This is the work surface of a toddlers' table, 300 a year, for dry rooms and daily wiping; it needs 400 mm of width or more. Measured from the middle of its underside, each end sits in an 18.4 mm wide groove whose floor is 298.5 mm away, and is clamped by two 4 mm wood screws, 73 mm either side of centre and 9 mm up, reaching 41.7 mm in. A rail below has two upright tabs centred 164 mm either side of the middle, each 70 mm long, 18 mm thick and 9 mm high, which push lengthwise with up to 600 N and may have 0.3 mm of play at most. The top spans 578 mm and carries 500 N in the middle with 3 mm of sag at most; the 50 N table, whose feet bear 217.7 mm either side of centre, must not tip with 500 N on the edge.

The grooves call for a sheet of about 18 mm, and the width for one that hardly swells, so I choose birch plywood. At 9,000 MPa it sags about 1 mm under 500 N.

I make it 470 mm wide. The edge then lies 17.3 mm outside the feet, and tipping takes 50 × 217.7 / 17.3 = 630 N.

The tabs get blind pockets, so the upper face stays unbroken. They are 9.5 mm deep, which clears the tabs by 0.5 mm and leaves 8.5 mm above. Their length of 70.2 mm makes the tab ends bear almost at once. The router's corner reliefs go sideways, so the pocket ends stay flat across the full tab.

Pockets and outline are routed from the underside in one set-up, then the sheet is turned over to round the upper edges to 2 mm. The 3 mm pilots are drilled in a jig, central in the thickness and 42 mm deep, just past the screw points, so that the plies don't split.

The model, in CadQuery:

```python
"""Top. Origin in the middle of the underside, length along x."""

import cadquery as cq

SIDES = (-1, 1)
TABLE_L = 614
PLY = 18  # set to each batch of sheets as measured; the grooves follow
FIT = 0.4  # play across grooves and pockets, with room for the varnish
EDGE_R = 2  # eased edges
WEB = 8.5  # behind the grooves in any batch, so that the screws always go in as far
GROOVE_DEPTH = PLY - WEB
GROOVE_W = PLY + FIT
TOP_L = TABLE_L - 2 * WEB
TOP_W = 470
TAB_L = 70
TAB_PITCH = 328
TAB_FIT = 0.2  # as cut; the sealer takes up half of it
TAB_RELIEF_R = 3.5  # routed beside the ends of tabs and pockets, which stay flat to their corners
POCKET_L = TAB_L + TAB_FIT
PILOT_D = 3
PILOT_DEPTH = 42  # past the screw's point, so that the plies don't split
SCREW_PITCH = 146
TABS = [(side * TAB_PITCH / 2, 0) for side in SIDES]


def pocket_outline(center):
    """A pocket in the top's underside, relieved sideways at its corners."""
    x, y, r = POCKET_L / 2, GROOVE_W / 2, TAB_RELIEF_R
    return (
        cq.Workplane("XY", origin=(*center, 0))
        .moveTo(x, -y)
        .lineTo(x, y)
        .threePointArc((x - r, y + r), (x - 2 * r, y))
        .lineTo(-x + 2 * r, y)
        .threePointArc((-x + r, y + r), (-x, y))
        .lineTo(-x, -y)
        .threePointArc((-x + r, -y - r), (-x + 2 * r, -y))
        .lineTo(x - 2 * r, -y)
        .threePointArc((x - r, -y - r), (x, -y))
        .close()
    )


top = (
    cq.Workplane("XY")
    .box(TOP_L, TOP_W, PLY, centered=(True, True, False))
    .edges()
    .fillet(EDGE_R)
)

for tab in TABS:
    top = top.cut(pocket_outline(tab).extrude(GROOVE_DEPTH))

# Pilot holes in the short edges
for side in SIDES:
    pilots = (
        cq.Workplane(cq.Plane((side * TOP_L / 2, 0, PLY / 2), xDir=(0, 1, 0), normal=(side, 0, 0)))
        .pushPoints([(-SCREW_PITCH / 2, 0), (SCREW_PITCH / 2, 0)])
        .circle(PILOT_D / 2)
        .extrude(-PILOT_DEPTH)
    )
    top = top.cut(pilots)

result = top
```
